The left tail panel of our aircraft is covered by two half skins, joined on its chord plane. This is the outer half, 60 a year. It also forms half of the boom's end.

Origin: the boom's axis at the boom's seam; distances run aft and along the span. The panel's leading edge goes from 252 mm aft at the boom to 220 at span 950; its trailing edge from 582 to 505. It is 5% of the chord thick on each side, plus about 2 mm. The boom's end has a radius of 37.5 mm at the seam and 31 at 600 aft, and closes at 638.

A control surface fills the last 85 mm of chord from span 68 to 928. Its 6 mm hinge rod is drawn out through the boom's end, on the chord plane. Two M4 screws hold this half to a sleeve 14 mm aft of the seam.

A foam core and ribs back the skin. At 110 km/h the panel carries up to 167 N.

Because foam backs most of the panel, the skin there only has to be smooth and carry its load in its own plane. ASA of 0.6 mm does that, weathers well and takes paint. Vacuum forming suits 60 a year: one tool, and the half skin draws straight off it, as nothing undercuts the chord plane.

Panel and boom end come as one forming, so no seam lies at their junction, where the load enters the boom. An 8 mm fillet there lets the hot sheet flow into the corner without thinning to nothing, and smooths the air.

The router then trims the edge 0.08 mm short of the chord plane and opens the bay for the control surface, to 5 mm ahead of the hinge, so that the skin shrouds its round nose. Screw holes are 4.5 mm and drilled in a jig. The rod's way is 7 mm and lies on the joint, so this skin holds half of it.

The part in CadQuery (millimetres):

```python
"""Left outer tail skin.

x points forward along the boom's axis, and its zero lies 1590 mm ahead of the boom's seam; y runs along the span.
The chord plane is z = 0, and this half lies below it, as z points toward the panel's inner face.
"""

import math
import cadquery as cq

PARTING = 0.08  # a formed shell ends this far from the plane where it is bonded or seated
SKIRT = 10
PANEL_PAST = 14
EDGE_R = 3
TAIL_WALL, TAIL_SLOPE, TAIL_SPAN, TAIL_HALF = 0.6, 48, 950, 0.05
TAIL_LEAD, TAIL_TRAIL = (-1842, -1810), (-2172, -2095)  # x on the boom axis and at TAIL_SPAN
TAIL_SEAM_X, TAIL_END_X = -1590, -2228
FIN_BLEND = 8
FIN_SEAM_X = -1800
RUDDER_Y = (68, 928)
TAIL_POD = [(TAIL_SEAM_X, 37.5), (FIN_SEAM_X, 37), (-2000, 35), (-2190, 31)]  # x and radius
MID_BOOM_D = 75
SEAM_SCREW_X = 14
TAIL_SCREW_TURNS = (0, 90, 180, 270)
FLAP_CHORD = 85
FLAP_SHROUD = 5
ROD_WAY = 7

X, Y, Z = cq.Vector(1, 0, 0), cq.Vector(0, 1, 0), cq.Vector(0, 0, 1)


def steps(a, b, count):
    return [a + (b - a) * k / count for k in range(count + 1)]


def between(ends, t):
    return ends[0] + (ends[1] - ends[0]) * t


def slab(x=(-3000, 3000), y=(-3000, 3000), z=(-3000, 3000)):
    return cq.Workplane(origin=(x[0], y[0], z[0])).box(x[1] - x[0], y[1] - y[0], z[1] - z[0], centered=False)


RUNS = [steps(-0.012, 1, 18), steps(1, 2.3, 4)]


def foil(lead, trail, height, u, edge=EDGE_R):
    """Half an aerofoil as (x, z): u 0 to 1 from the nose to the straight tail wedge's end, 1 to 2 round the trailing edge."""
    naca = lambda t: 2.969 * math.sqrt(t) - 1.26 * t - 3.516 * t**2 + 2.843 * t**3 - 1.015 * t**4
    wedge = math.atan(1.85 * height)
    if not 0 <= u <= 2:  # straight on past the chord plane
        return (lead, 3.04 * height * (lead - trail) * u) if u < 0 else (trail, edge * (math.pi / 2 - wedge) * (2 - u))
    if u > 1:
        turn = wedge + (math.pi / 2 - wedge) * (u - 1)
        return trail + edge * (1 - math.sin(turn)), edge * math.cos(turn)
    chord, t = lead - trail - edge * (1 - math.sin(wedge)), u * u
    full = naca(1.05 * t) if t < 0.714 else naca(0.7497) * (1 - t) / 0.286
    return lead - chord * t, height * chord * full + edge * math.cos(wedge) * (1 - (1 - min(t / 0.714, 1)) ** 2)


def point(y, u):
    """A point of the panel's lower face; u runs round the section at station y."""
    x, z = foil(between(TAIL_LEAD, y / TAIL_SPAN), between(TAIL_TRAIL, y / TAIL_SPAN), TAIL_HALF, u)
    return cq.Vector(x, y, -z)


def tangent(y, u):
    low, high, here = RUNS[0][0], RUNS[-1][-1], point(y, u)
    sides = [(point(y, u + e) - here).normalized() * math.copysign(1, e) for e in (-1e-4, 1e-4) if low <= u + e <= high]
    return sum(sides[1:], sides[0]).normalized()


def inset(y, u, wall):
    """The point of the same section that lies one wall under the skin."""
    if not wall:
        return point(y, u)
    along = (point(y + 0.2, u) - point(y - 0.2, u)).normalized()
    step = along.cross(tangent(y, u)).normalized() * wall
    return point(y, u) + step - along * (step.y / along.y)


def skirted(y, wall, depth):
    """A half section, carried on past its parting plane with draft, as it lies on the forming tool."""
    curves = [[inset(y, u, wall) for u in run] for run in RUNS]
    a, b = curves[0][0], curves[-1][-1]
    out = (b - a).normalized() * (0.08 * depth)
    path = [b, b + Z * depth + out, a + Z * depth - out, a]
    splines = [cq.Edge.makeSpline(points, parameters=list(range(len(points)))) for points in curves]
    return cq.Wire.assembleEdges(splines + [cq.Edge.makeLine(p, q) for p, q in zip(path, path[1:])])


def touches(body, edge):
    middle = cq.Vertex.makeVertex(*edge.positionAt(0.5).toTuple())
    return min(face.distance(middle) for face in body.faces().vals()) < 0.01


def tail_body(wall=0, depth=6, past=2):
    """Half of a tail panel with the boom's end."""
    fin = cq.Workplane(obj=cq.Solid.makeLoft([skirted(y, wall, depth) for y in steps(0, TAIL_SPAN + past, 8)]))
    (x0, r0), *rows = TAIL_POD
    x1, r1 = rows[-1]
    pod = (
        cq.Workplane("XY")
        .spline([(x0 + past, r0 - wall), *((x, r - wall) for x, r in rows)])
        .ellipseArc(x1 - TAIL_END_X - wall, r1 - wall, 90, 180)
        .lineTo(x0 + past, 0)
        .close()
        .revolve(180, (0, 0, 0), (-1, 0, 0))
    )
    return (
        fin.union(pod)
        .intersect(slab(z=(-1000, -0.025)))
        .edges()
        .filter(lambda e: e.positionAt(0.5).z < -0.05 and touches(fin, e) and touches(pod, e))
        .fillet(FIN_BLEND + wall)
    )


def drill(mouth, out, d, depth):
    return cq.Solid.makeCylinder(d / 2, depth + 3, mouth + out * 3, out * -1)


# the rudder's hinge runs parallel to the trailing edge
along = cq.Vector(TAIL_TRAIL[1] - TAIL_TRAIL[0], TAIL_SPAN, 0).normalized()
ahead = along.cross(Z)


def hinge(y):
    return cq.Vector(between(TAIL_TRAIL, y / TAIL_SPAN) + FLAP_CHORD / along.y, y, 0)


# what the router takes out of the skin: the bay of the control surface
bay = (
    cq.Workplane(cq.Plane(hinge(between(RUDDER_Y, 0.5)), ahead, Z))
    .center(FLAP_SHROUD - (FLAP_CHORD + 20) / 2, 0)
    .rect(FLAP_CHORD + 20, (RUDDER_Y[1] - RUDDER_Y[0]) / along.y)
    .extrude(100, both=True)
    .edges("|Z")
    .fillet(3)
)

result = (
    tail_body()
    .intersect(slab(x=(-3000, TAIL_SEAM_X), y=(-100, TAIL_SPAN), z=(-1000, -PARTING)))
    .cut(tail_body(TAIL_WALL, SKIRT, PANEL_PAST))
    .cut(bay)
    .cut(cq.Workplane(obj=drill(hinge(-TAIL_POD[2][1]), along * -1, ROD_WAY, 5)))
)

# the screw holes of the boom seam; turn is measured from z toward y
for turn in TAIL_SCREW_TURNS:
    angle = math.radians(turn - TAIL_SLOPE)
    out = cq.Vector(0, math.sin(angle), math.cos(angle))
    if out.z < 0:
        mouth = X * (TAIL_SEAM_X - SEAM_SCREW_X) + out * (MID_BOOM_D / 2)
        result = result.cut(cq.Workplane(obj=drill(mouth, out, 4.5, 4)))
```
